Lever that turns a robot's left rear wheel about its pivot pin. 300 a year.

Datum: pin axis at the pin's top end, seen from above, angles counter-clockwise from the line to the link.

- Pin: 4 mm steel, with a flat 0.5 mm deep and 7.5 mm long at its top, facing −115°.
- Link: a ball on an M2 × 10 screw, 16 mm from the pin. The ball's foot sits level with the datum; its centre is 3.5 mm higher. It takes 5.5 mm of the screw's length, the nut 1.6 mm.
- Steering stop, at 40° either way: two fixed fingers 12 to 13.5 mm out, with edges 13.1 mm each side of the 65° line when running straight, and tops 5.1 mm below the datum.
- Below: a spacer, its top 7.5 mm under the datum.
- Link force: up to 47 N. Torque from a snagged wheel: 0.24 N·m.

Three things meet here at different heights: a clamp on the pin, a thin seat for the ball link, and a nose that reaches down to the stops. Milling from 6061-T6 makes them in one piece without tooling.

The hub is 12 mm across and 7.5 mm tall, as long as the pin's flat, with a 4.05 mm bore. That leaves 4 mm of wall for an M3 set screw, 4 mm below the top and square to the flat.

Toward the link only a 2 mm web remains. Ball, web and nut take 5.5 + 2 + 1.6 = 9.1 mm of the 10 mm screw, whose end then passes above the fingers. Across the 2.1 mm hole, 47 N at 4.5 mm above mid-web gives about 65 MPa, well below yield.

The stop nose, 5 mm across and centred 16.5 mm out, meets the fingers at 40° and overlaps them by 2.4 mm. Outlines are drawn taut from hub to nose and tip, without notches.

CAD program (build123d, mm):

```python
"""Left arm."""

import math
from build123d import *

ABOVE = (Align.CENTER, Align.CENTER, Align.MIN)
SIDES = (-1, 1)  # left, right
ROD_FIT = 4.05
EDGE = 0.3
HORN_T = 2
ARM_HUB_D, ARM_HUB_L, ARM_TIP_D = 12, 7.5, 7
ARM_SCREW_Z = -4  # under the arm's top
ARM_TOE_IN = 25  # both arms point at the drive wheel
ARM_HOLES = (16, 28)  # left link, right link
LINK_HOLE = 2.1
LUG_REACH = 16.5
LUG_D = 5


def polar(r, degrees):
    return Vector(r, 0).rotate(Axis.Z, degrees)


ARM_SCREW_ANGLE = 90 + ARM_TOE_IN  # from the arm to the stub axle
LUG_TIPS = [polar(LUG_REACH, side * ARM_SCREW_ANGLE + 180) for side in SIDES]  # toward the centre line when running straight


def taut_outline(discs):
    """The outline drawn taut round discs (centre, diameter), which are given counter-clockwise."""
    flanks = []
    for (a, a_d), (b, b_d) in zip(discs, [*discs[1:], discs[0]]):
        out = (b - a).normalized().rotate(Axis.Z, -math.degrees(math.acos((a_d - b_d) / 2 / (b - a).length)))
        flanks += [a + out * a_d / 2, b + out * b_d / 2]
    with BuildSketch() as outline:
        Polygon(*flanks, align=None)
        for centre, d in discs:
            with Locations(centre):
                Circle(d / 2)
    return outline.sketch


def arm_outline(k):
    return taut_outline([(Vector(), ARM_HUB_D), (LUG_TIPS[k], LUG_D), (Vector(ARM_HOLES[k], 0), ARM_TIP_D)][::SIDES[k]])


def hub_outline(k):
    """The arm's hub, drawn out into the lug of the steering stop."""
    return taut_outline([(Vector(), ARM_HUB_D), (LUG_TIPS[k], LUG_D)])


k = 0

with BuildPart() as arm:
    extrude(arm_outline(k), HORN_T, dir=(0, 0, -1))
    extrude(hub_outline(k), ARM_HUB_L, dir=(0, 0, -1))
    with Locations(Location((0, 0, -ARM_HUB_L), (180, 0, 0))):
        CounterSinkHole(ROD_FIT / 2, ROD_FIT / 2 + EDGE, counter_sink_angle=90)
    with Locations((ARM_HOLES[k], 0)):
        Hole(LINK_HOLE / 2)
    with Locations(Plane((0, 0, ARM_SCREW_Z), z_dir=polar(1, SIDES[k] * ARM_SCREW_ANGLE))):
        Cylinder(1.5, ARM_HUB_D, align=ABOVE, mode=Mode.SUBTRACT)  # M3

result = arm.part
```
